We need the roof of a small toy quadcopter. It covers the flight board and guides the power button. Coordinates in mm: x aft, z from the ground, origin between the rotors.

- Frame below: top edge at z 23.7, rising to 27.2 over x 13–21. Half-widths 25.7 at the front, x -54.2, 28.3 at -26, 20.8 at -15, 19.8 at 14, 22.7 at 22, 22.2 at 47, 16.8 at the tail, x 54.
- Screws: 1.7 mm, from below at (-46, ±20.5) and (40, ±17.6), against shell towers ending at z 20 and 23.5, through 4.3 mm holes in the frame.
- Nose: leaves a gap 11.8 either side at x -66, 21.3 at x -54.5.
- Button: 7 across at x -30; its 8.8 flange tops out at z 33.5. Never hold it down.
- A barometer below needs outside air pressure.
- Folded propellers pass above z 38 at y 0, 36.2 at ±14.

Dry use; 200,000 a year.

The cover carries little load, so a 1 mm skin in moulded ABS is enough. It parts along its lower edge.

Four bosses, 4 mm across at their ends, reach down through the deck to the shell's towers. They locate the cover as well as take its screws, so no screw shows from above. The crown peaks near z 36.6 on the centreline and falls towards the sides, which keeps it under the folded blades.

A thicker ring round the button's hole ends at z 34. That leaves 0.5 mm above the flange, so tightening the cover cannot press the switch. The hole is 7.4 mm for a 7 mm button.

In front, a tongue fills the gap between the headlights. A grille of eleven slots, four gills and five slots at the tail open the roof to the air, which keeps the barometer at outside pressure. The two small turrets on the tail have shallow rings in their tops.

The model, in CadQuery:

```python
"""Top cover."""

import math
import cadquery as cq

WALL = 1.0
DRAFT = 0.7
PLAN = [(-76, 24), (-26, 28.5), (-15, 21), (14, 20), (22, 23), (47, 22.5), (54, 17)]
BELLY_Z, KNEE_Z, BELT_Z, EAVE_Z, PEAK_Z = 2.2, 6.5, 14.5, 28.5, 38
BELLY_INSET = 3.5
ROOF_INSET = [7.5, 7, 7, 8, 8.5, 5.5, 2.5]  # of each edge of the plan, at PEAK_Z
CROWN = [(-78, 22.5, 1.5), (-68, 27.5, 1.5), (-57, 31.5, 1.5), (-44, 34.3, 1.5), (-30, 36, 2), (-12, 36.6, 3.5), (6, 36.4, 5.5), (24, 35.4, 7), (42, 33.4, 7), (58, 30.6, 7)]  # x, height, sag
CROWN_W, SHOULDER_R = 32, 2.5
NOSE_FACETS = [((-72, 0, 23.5), 180, 48), ((-72, 0, 23.5), 180, -25), ((-65, 20, 20.5), 135, 28), ((-65, 20, 20.5), 135, -20), ((-50, 0, BELLY_Z), 180, -80)]  # a point, heading, rise: brow, chin, lamp, cheek, throat
NOSE_X = -54.5
DECK_Z = 23.7
LIFT, RAMP_X = 3.5, (13, 21)  # the seam under the cover, and the rear towers, step up by LIFT
HOOD = [(-66, 11.5), (NOSE_X, 21)]  # the tongue that lies between the headlights
SCOOP, SCOOP_W = [(-58, 31.3), (-53.3, 31.3), (-50, 33.3)], 11.8
GRILLE_X, GRILLE_SLOTS, GRILLE_PITCH, GRILLE_SLOT = -51.7, 11, 2, (3.6, 1)
GILL_X, GILL_Y, GILL = (28.3, 33.3), 18, (3, 4.6)
VENT_X, VENT_SLOTS, VENT_PITCH, VENT = 44.5, 5, 4, (8, 2.4)
TURRET, TURRET_D, TURRET_Z = (49.6, 15.6), 6.4, 33
DIMPLE, DIMPLE_D, DIMPLE_Z = (-13, 3), 1.4, 36.3
BUTTON_X = -30
BUTTON_D = 7
BUTTON_SEAT = 34
TOWERS = [(-46, 20.5, 20), (40, 17.6, 20 + LIFT)]  # the body screws: x, y, and where boss and tower meet
HINGE_BOSS_D = 4
LARGE_PILOT = 1.35
SIDES = (1, -1)


def polar(r, angle, z):
    return (r * math.cos(math.radians(angle)), r * math.sin(math.radians(angle)), z)


def lean(height, draft=DRAFT):
    return abs(height) * math.tan(math.radians(draft))


def both_sides(half):
    return [*half, *((x, -y) for x, y in reversed(half))]


def inset(points, by):
    """The polygon with its edges moved inwards, all alike or each by its own amount."""
    edges = list(zip(points, points[1:] + points[:1]))
    turn = math.copysign(1, sum(a[0] * b[1] - b[0] * a[1] for a, b in edges))
    lines = []
    for (a, b), d in zip(edges, by if isinstance(by, list) else [by] * len(points)):
        n = cq.Vector(a[1] - b[1], b[0] - a[0], 0).normalized() * turn
        lines.append((n.x, n.y, n.x * a[0] + n.y * a[1] + d))
    return [((c * e - f * b) / (a * e - d * b), (a * f - d * c) / (a * e - d * b)) for (a, b, c), (d, e, f) in zip(lines[-1:] + lines, lines)]


def faceted(points, levels):
    """A solid of flat facets through the polygon, as inset at each level (z, inset)."""
    rings = [[(x, y, z) for x, y in inset(points, by)] for z, by in levels]
    sides = [[a[i - 1], a[i], b[i], b[i - 1]] for a, b in zip(rings, rings[1:]) for i in range(len(points))]
    faces = [cq.Face.makeFromWires(cq.Wire.makePolygon([cq.Vector(*p) for p in corners], close=True)) for corners in [rings[0], *sides, rings[-1]]]
    return cq.Workplane(obj=cq.Solid.makeSolid(cq.Shell.makeShell(faces)))


def prism(points, z0, z1, draft=DRAFT):
    """The polygon at z0, widening by its draft towards z1."""
    return faceted(points, [(z0, 0), (z1, -lean(z1 - z0, draft))])


def bar(x0, x1, y0, y1, z0, z1):
    """A rib or pocket: the rectangle at z0, widening by its draft towards z1."""
    return prism([(x0, y0), (x1, y0), (x1, y1), (x0, y1)], z0, z1)


def post(x, y, z0, z1, d, draft=DRAFT):
    """A boss or bore: d across at z0, widening by its draft towards z1."""
    up = cq.Vector(0, 0, math.copysign(1, z1 - z0))
    return cq.Workplane(obj=cq.Solid.makeCone(d / 2, d / 2 + lean(z1 - z0, draft), abs(z1 - z0), cq.Vector(x, y, z0), up))


def pilot(x, y, z0, z1, d):
    """A tapping screw's hole from its mouth at z0 to z1, d across half way down."""
    return post(x, y, z1, z0, d - lean(z1 - z0)).union(post(x, y, z0 + math.copysign(0.2, z1 - z0), z0, d, 45))


def across(points, half_width):
    """A side view (x, z), extruded across the body."""
    return cq.Workplane("XZ").polyline(points).close().extrude(half_width, both=True)


def under(z):
    """All that lies below a seam which steps up by LIFT towards the tail."""
    return across([(-120, -40), (-120, z), (RAMP_X[0], z), (RAMP_X[1], z + LIFT), (120, z + LIFT), (120, -40)], 100)


def hull(wall=0.0):
    """The skin of the body, or the room that a wall leaves inside it."""
    roof = [d + wall * math.hypot(1, d / (PEAK_Z - EAVE_Z)) for d in [*ROOF_INSET, *ROOF_INSET[-2::-1], 1]]
    sections = []
    for x, z, sag in CROWN:
        top = z - 1.05 * wall
        sections.append(
            cq.Workplane("YZ", origin=(x, 0, 0))
            .moveTo(-CROWN_W, top - sag)
            .threePointArc((0, top), (CROWN_W, top - sag))
            .lineTo(CROWN_W, -1)
            .lineTo(-CROWN_W, -1)
            .close()
            .val()
        )
    crown = cq.Workplane(obj=cq.Solid.makeLoft(sections))

    body = faceted(both_sides(PLAN), [(BELLY_Z + wall, BELLY_INSET + wall / 2), (KNEE_Z + 0.35 * wall, 0.25 + wall), (BELT_Z, wall), (EAVE_Z - 0.35 * wall, 0.35 + wall), (PEAK_Z, roof)])
    for (x, y, z), heading, rise in NOSE_FACETS:
        for side in SIDES if y else (1,):
            out = cq.Vector(*polar(math.cos(math.radians(rise)), side * heading, math.sin(math.radians(rise))))
            facet = cq.Plane(origin=cq.Vector(x, side * y, z) - out * wall, normal=out)
            body = body.cut(cq.Workplane(facet).rect(400, 400).extrude(200))
    return (
        body.intersect(crown)
        .faces("not %PLANE")
        .edges()
        .filter(lambda edge: edge.Center().x > NOSE_X and abs(edge.Center().y) > SCOOP_W)
        .fillet(SHOULDER_R - wall)
    )


def roof(wall=0.0):
    """The hull with the scoop in its bonnet and the two turrets on its tail."""
    scoop = [(x, z - 1.1 * wall) for x, z in SCOOP]
    body = hull(wall).cut(across([(scoop[0][0] - 5, scoop[0][1]), *scoop[1:], (scoop[-1][0], 40), (scoop[0][0] - 5, 40)], SCOOP_W + wall))
    for side in SIDES:
        body = body.union(post(TURRET[0], side * TURRET[1], TURRET_Z - 1.2 * wall, DECK_Z, TURRET_D - 2 * wall))
    return body


def hood():
    """What the top cover takes of the nose."""
    return prism(both_sides([*HOOD, (NOSE_X + 3, HOOD[1][1] + 2.5)]), 40, DECK_Z + 1, 0)


cover = (
    roof()
    .cut(roof(WALL))
    .cut(under(DECK_Z))
    .cut(bar(-90, NOSE_X, -40, 40, DECK_Z - 1, 40).cut(hood()))
)

bosses = [post(x, side * y, z, 40, HINGE_BOSS_D) for x, y, z in TOWERS for side in SIDES]  # they pass through the deck and locate the cover
room = hull(WALL / 2)
for boss in [*bosses, post(BUTTON_X, 0, BUTTON_SEAT, 40, BUTTON_D + 2.6)]:
    cover = cover.union(boss.intersect(room))
for x, y, z in TOWERS:
    for side in SIDES:
        cover = cover.cut(pilot(x, side * y, z, EAVE_Z + 2, LARGE_PILOT))

grille = (
    cq.Workplane("XY", origin=(GRILLE_X, 0, EAVE_Z))
    .rarray(1, GRILLE_PITCH, 1, GRILLE_SLOTS)
    .rect(*GRILLE_SLOT)
    .extrude(12)
)
vents = (
    cq.Workplane("XY", origin=(VENT_X, 0, EAVE_Z))
    .rarray(1, VENT_PITCH, 1, VENT_SLOTS)
    .rect(*VENT)
    .extrude(12)
    .edges("|Z")
    .fillet(0.8)
)
gills = (
    cq.Workplane("XY", origin=(0, 0, EAVE_Z))
    .pushPoints([(x, side * GILL_Y) for x in GILL_X for side in SIDES])
    .rect(*GILL)
    .extrude(12)
    .edges("|Z")
    .fillet(0.8)
)
button = cq.Workplane("XY", origin=(BUTTON_X, 0, EAVE_Z)).circle(BUTTON_D / 2 + 0.2).extrude(12)
cover = cover.cut(grille).cut(vents).cut(gills).cut(button)

rings = (  # a ring round the boss of each turret
    cq.Workplane("XY", origin=(0, 0, TURRET_Z))
    .pushPoints([(TURRET[0], side * TURRET[1]) for side in SIDES])
    .circle(TURRET_D / 2 - 0.8)
    .circle(TURRET_D / 2 - 1.8)
    .extrude(-0.3)
)
cover = cover.cut(rings).cut(post(*DIMPLE, DIMPLE_Z, PEAK_Z, DIMPLE_D, 10))

result = cover
```
